We need the piece that joins a robot's raised seat to the deck of its welded stand. Datum: centre of the deck's top face.

- Below: a steel deck, 1,456 x 1,200 and 35 thick. Its central opening, 900 x 730 with 60 corner radii, must stay clear.
- Above: four upright steel walls, each 15 thick. The long pair has outer faces at y = ±496 and is 1,162 long. The end pair has outer faces at x = ±577 and fits between them. Wall height can follow your piece.
- Load: an emergency stop tilts the robot by about 20,000 N m, in any direction.
- Indoors, with weld spatter; painted along with the stand.

Quantity: 300 a year.

This is a frame-shaped plate between deck and walls. I make it of S235, like its neighbours, so that it welds to both without special care. Laser cutting gives the outline and the opening in one step, with no tool to pay for.

It measures 1,170 x 1,008. That leaves a ledge of 8 mm beyond the outer faces of all four walls for fillet welds. The deck extends at least 96 mm beyond it all round, so its own edge can be welded down too. The opening repeats the deck's 900 x 730 with 60 radii.

Tilting sideways puts 20,000 / 0.977 = 20.5 kN on a long wall, or 17.6 N per mm of its length. A 4 mm fillet has a 2.8 mm throat and sees about 6 MPa. The stress is low, but so small a bead cools too fast on steel 15 and 25 thick, and may crack or fail to fuse: these walls need 6 mm fillets. A plate 1,000 wide would leave a ledge of only 4 mm outside the long walls, 2 mm too narrow for that, so this one is 1,008 wide. The 25 mm thickness is there for stiffness: with the deck it makes 60 mm under the walls.

The model, in build123d:

```python
"""Riser foot."""

import math
from build123d import *

X = Vector(1, 0, 0)
Z = Vector(0, 0, 1)
ORIGIN = Vector(0, 0, 0)
PITCH = {3: 0.5, 4: 0.7, 5: 0.8, 6: 1, 8: 1.25, 10: 1.5, 12: 1.75, 14: 1.5, 16: 2, 24: 3}       # M14 is a fine thread
DRILL_POINT = 118
LEAD_IN = 0.8                   # chamfer of milled seats


def facing(point, way, turn=0):
    """The plane through a point that looks along a way, turned about it."""
    way = Vector(way).normalized()
    across = Z if abs(way.X) > 0.9 else X
    across = (across - way * across.dot(way)).normalized()
    return Plane(Vector(point), across.rotate(Axis(ORIGIN, way), turn), way)


def at(point, way=Z, turn=0):
    return facing(point, way, turn).location


def both(size, middle=0):
    return middle - size, middle + size


def oblong(u0, u1, v0, v1, radius=0):
    return [(u, v, radius) if radius else (u, v) for u, v in ((u0, v0), (u1, v0), (u1, v1), (u0, v1))]


DECK_WINDOW = (900, 730, 60)
RISER_L = 1170
RISER_W = 1008                  # leaves 8 outside the long walls, for 6 mm fillets
RISER_FOOT_T = 25


def outline(corners, plane=Plane.XY):
    """A sketch through corners (u, v) or (u, v, radius)."""
    points = [corner[:2] for corner in corners]
    area = sum(a[0] * b[1] - b[0] * a[1] for a, b in zip(points, points[1:] + points[:1]))
    with BuildSketch(plane) as sketch:
        Polygon(*(points if area > 0 else points[::-1]), align=None)
        for u, v, radius in (corner for corner in corners if len(corner) == 3):
            fillet(sketch.vertices().sort_by_distance((u, v, 0))[0], radius)
    return sketch.sketch


def slab(corners, plane, thickness, mode=Mode.ADD, taper=0):
    extrude(outline(corners, plane), thickness, dir=plane.z_dir, taper=taper, mode=mode)


def turned(section, centre=ORIGIN, way=Z, mode=Mode.ADD, angles=(0, 360)):
    """Revolves a section of (radius, length) corners about an axis."""
    end = facing(centre, way, angles[0])
    revolve(outline(section, Plane(end.origin, end.x_dir, -end.y_dir)), Axis(end.origin, end.z_dir), angles[1] - angles[0], mode=mode)


def pilot_depth(cut):
    """How deep the drill goes."""
    return cut.depth + {"tap": 3 * PITCH.get(cut.d, 0), "ream": cut.through}.get(cut.kind, 0)


def pilot_size(cut):
    return round(cut.d - {"tap": PITCH.get(cut.d, 0), "ream": 0.2}.get(cut.kind, 0), 2)


def cutter(cut):
    """What one hole or seat takes away, under z = 0."""
    r, core = cut.d / 2, cut.inner / 2
    section = [(core, 0), *([(r + LEAD_IN, 0), (r, -LEAD_IN)] if cut.kind == "seat" else [(r, 0)]), (r, -cut.depth)]
    if cut.through or cut.kind in ("seat", "recess"):
        section.append((core, -cut.depth))
    else:
        small, deep = pilot_size(cut) / 2, pilot_depth(cut)
        section += [(small, -cut.depth)] * (small < r) + [(small, -deep)] * (deep > cut.depth) + [(0, -deep - small / math.tan(math.radians(DRILL_POINT / 2)))]
    with BuildPart() as tool:
        turned(section)
    return tool.part


def machine(cuts):
    """Seats and recesses first, then all holes."""
    for kinds in (("seat", "recess"), ("hole", "blind", "ream", "tap")):
        tools = [at(spot, cut.out) * tool for cut in cuts.values() if cut.kind in kinds for tool in [cutter(cut)] for spot in cut.spots]
        if tools:
            add(tools, mode=Mode.SUBTRACT)


def centred(length, width, radius=0):
    return oblong(*both(length / 2), *both(width / 2), radius)


corners = centred(RISER_L, RISER_W)
thickness = RISER_FOOT_T
cuts = None
plane = Plane.XY
window = centred(*DECK_WINDOW)

with BuildPart() as piece:
    slab(corners, plane, thickness)
    if window:
        slab(window, plane, thickness, Mode.SUBTRACT)
    machine(cuts or {})

result = piece.part
```
